- The moving closure of a gravity tap: it rises 1.6 mm to open and seals at 2 kPa when lowered.
- Heights are from the centre line of the 11 mm side port, on the valve axis.
- Housing: 21.8 mm bore from 5.5 to 11 mm up, narrowing to 21.2 mm at 6.6 mm below; then a cone, sloping 40° from level (100° included), down to a 12 mm throat at 10.5 mm below.
- Lever hub above: PP, end face 21.5 mm across at 9.2 mm up when shut, with a 16.6 mm bore, widened to 17.2 mm over its first 1 mm. The two become one piece for good, and no liquid may pass between them.
- O-rings to carry: 17 × 2.5 at 7.5 mm up, keeping liquid out of the lever's thread, and 14 × 2 for the cone.
- The stem itself must end the shut travel, pressed down with up to 150 N while turning.
- Liquid must pass round it from port to throat, with 50 mm² open.
- Buffers, ethanol, bleach; 121 °C when cleaned. 20,000 a year.

Since the hub is PP, the stem is PP too and is welded in ultrasonically: a 16.9 mm tenon, 4 mm long, melts 0.15 mm a side into the 16.6 mm bore. The bore's wider mouth takes the flash, to keep it out of the ring's groove. The hub's end face then forms the upper wall of the upper ring's groove. That leaves the ring's 17.7 mm land open at the top, so one piece of steel moulds it without a seam.

Below the groove a flange holds the ring in. A 15.2 mm waist lets liquid from the port pass round.

The seat ring sits on 14.8 mm, stretched 6%, behind a 16.8 mm nose. The nose reaches the cord's centre and lands on the cone with the ring squeezed 16%, so the plastic takes the 150 N and the ring is not crushed. Lifted 1.6 mm, the ring leaves about 52 mm² open.

The part is injection moulded, gated in the nose and cored from above to keep its walls near 2.4 mm.

The part in build123d (millimetres):

```python
"""Stem."""

from math import radians, tan
from build123d import *

MELT = 0.15
GROOVE_W = 3.4
SEAT_CORD = 2
THROAT_R = 6
SEAT_Z = -10.5
SEAT_SLOPE = 40
GROOVE_R, STEM_RING_Z = 8.85, 7.5  # squeezes the stem ring 16%
HUB_Z = STEM_RING_Z + GROOVE_W / 2
HUB_BORE_R, TENON_L = 8.3, 4
STEM_FLANGE_R, STEM_WAIST_R, STEM_WALL = 10.6, 7.6, 2.4  # the waist leaves the liquid room to pass round the stem
SEAT_GROOVE_R, SEAT_GROOVE_W, NOSE_R, NOSE_LAND = 7.4, 1.75, 8.4, 1.2
NOSE_Z = SEAT_Z + (NOSE_R - THROAT_R) * tan(radians(SEAT_SLOPE))


def section(*corners):
    """Half section about Z, through corners (r, z) or (r, z, fillet radius)."""
    with BuildSketch(Plane.XZ) as half:
        Polygon(*[corner[:2] for corner in corners], align=None)
        for r, z, *radius in corners:
            if radius:
                fillet(half.vertices().sort_by_distance((r, z))[0], radius[0])
    return half.sketch


def rise(run, angle):
    return run * tan(radians(angle))


def stem_form():
    """Tenon, stem ring's land, flange, waist, seat ring's groove and nose."""
    tenon, top, flange, shoulder = HUB_BORE_R + MELT, HUB_Z + TENON_L, HUB_Z - GROOVE_W, NOSE_Z + SEAT_GROOVE_W
    collar = SEAT_GROOVE_R + SEAT_CORD - 0.2
    with BuildPart() as form:
        revolve(section(
            (0, top), (tenon - 0.5, top), (tenon - 0.03, top - 1), (tenon, HUB_Z), (GROOVE_R - 0.02, HUB_Z), (GROOVE_R + 0.02, flange, 0.4), (STEM_FLANGE_R, flange),
            (STEM_FLANGE_R, flange - 2, 0.4), (STEM_WAIST_R, flange - 2, 0.6), (STEM_WAIST_R, shoulder + 2.6, 1), (collar, shoulder + 1), (collar, shoulder),
            (SEAT_GROOVE_R, shoulder, 0.3), (SEAT_GROOVE_R, NOSE_Z, 0.3), (NOSE_R, NOSE_Z), (NOSE_R - NOSE_LAND, NOSE_Z - rise(NOSE_LAND, SEAT_SLOPE), 0.5), (0, NOSE_Z - 1.5)), Axis.Z)
    return form.part


def stem_core():
    """The hollow that keeps the walls even."""
    top, floor, wide, narrow = HUB_Z + TENON_L, NOSE_Z + 1, GROOVE_R - STEM_WALL, STEM_WAIST_R - STEM_WALL
    with BuildPart() as core:
        revolve(section(
            (0, top), (wide, top), (wide - 0.1, STEM_RING_Z - 1.5), (narrow, STEM_RING_Z - 5), (narrow - 0.2, floor, 1), (0, floor)), Axis.Z)
    return core.part


with BuildPart() as stem:
    add(stem_form())
    add(stem_core(), mode=Mode.SUBTRACT)

result = stem.part
```
